Please close the open ends of two aluminium beams on a robot's gripper. The beams are box section, 125 x 70 mm outside with a 1.5 mm wall; the corners are 6 mm in radius outside and 4.5 inside. The ends are sawn square and left sharp.

The closure must keep dust out, cover the sawn edge, and be kind to a lacquered board or a hand that it brushes against. It goes on by hand, without tools or glue, after the cylinders inside have been connected, and must come off again for service. Inside the beam there is 45 mm free behind the end. It has to stay on while the gripper swings and stops, several times a minute. A product has four, so 600 are needed a year.

Soft to the touch, tight in the beam and removable by hand: that is a moulded rubber-like plug. TPE does it, and 600 a year is enough to think of a simple mould, provided it needs no slides.

The outer plate matches the beam, 125 x 70 mm, so it covers the sharp edge. It is 6 mm high with a 5 mm round, and hollow from behind to a 2 mm skin, which saves weight and avoids sink marks.

A skirt reaches 14 mm into the beam with 0.2 mm of play all round, so it starts easily; its end is tapered further as a lead-in. About 6 mm in, a bead stands 0.6 mm proud of the skirt. That is 0.4 mm more than the beam's inside on each side, and this squeeze holds the cap and shuts out dust. The material is soft enough for the bead to be pulled out of the mould past the steel.

CAD program (CadQuery, mm):

```python
"""End cap. A bead round its skirt grips the beam."""

import math
import cadquery as cq

DRAFT = 1.0
BEAM_W = 125
BEAM_D = 70
BEAM_WALL = 1.5
BEAM_R = 6
END_CAP_T = 6
END_CAP_SKIRT = 14
END_CAP_WALL, END_CAP_PLAY, END_CAP_BEAD = 2, 0.2, 0.6


def rounded(width, depth, radius):
    return cq.Sketch().rect(width, depth).vertices().fillet(radius)


lean = END_CAP_SKIRT * math.tan(math.radians(DRAFT))
skirt = [(0, 0), (-5, lean / 3), (-5.5, -END_CAP_BEAD), (-6.5, -END_CAP_BEAD), (-9, 2 * lean / 3), (1 - END_CAP_SKIRT, lean), (-END_CAP_SKIRT, lean + 0.6)]

cap = (
    cq.Workplane("XY")
    .placeSketch(rounded(BEAM_W, BEAM_D, BEAM_R))
    .extrude(END_CAP_T)
    .faces(">Z")
    .edges()
    .fillet(END_CAP_T - 1)
)

sections = []
for z, less in skirt:
    wall = BEAM_WALL + END_CAP_PLAY + less
    section = rounded(BEAM_W - 2 * wall, BEAM_D - 2 * wall, BEAM_R - wall)
    sections.append(section.moved(cq.Location((0, 0, z))))
cap = cap.union(cq.Workplane("XY").placeSketch(*sections).loft(ruled=True))

hollow = (
    cq.Workplane("XY", origin=(0, 0, -END_CAP_SKIRT))
    .placeSketch(rounded(BEAM_W - 7.5, BEAM_D - 7.5, 3))
    .extrude(END_CAP_SKIRT + END_CAP_T - END_CAP_WALL, taper=DRAFT)
)

result = cap.cut(hollow)
```
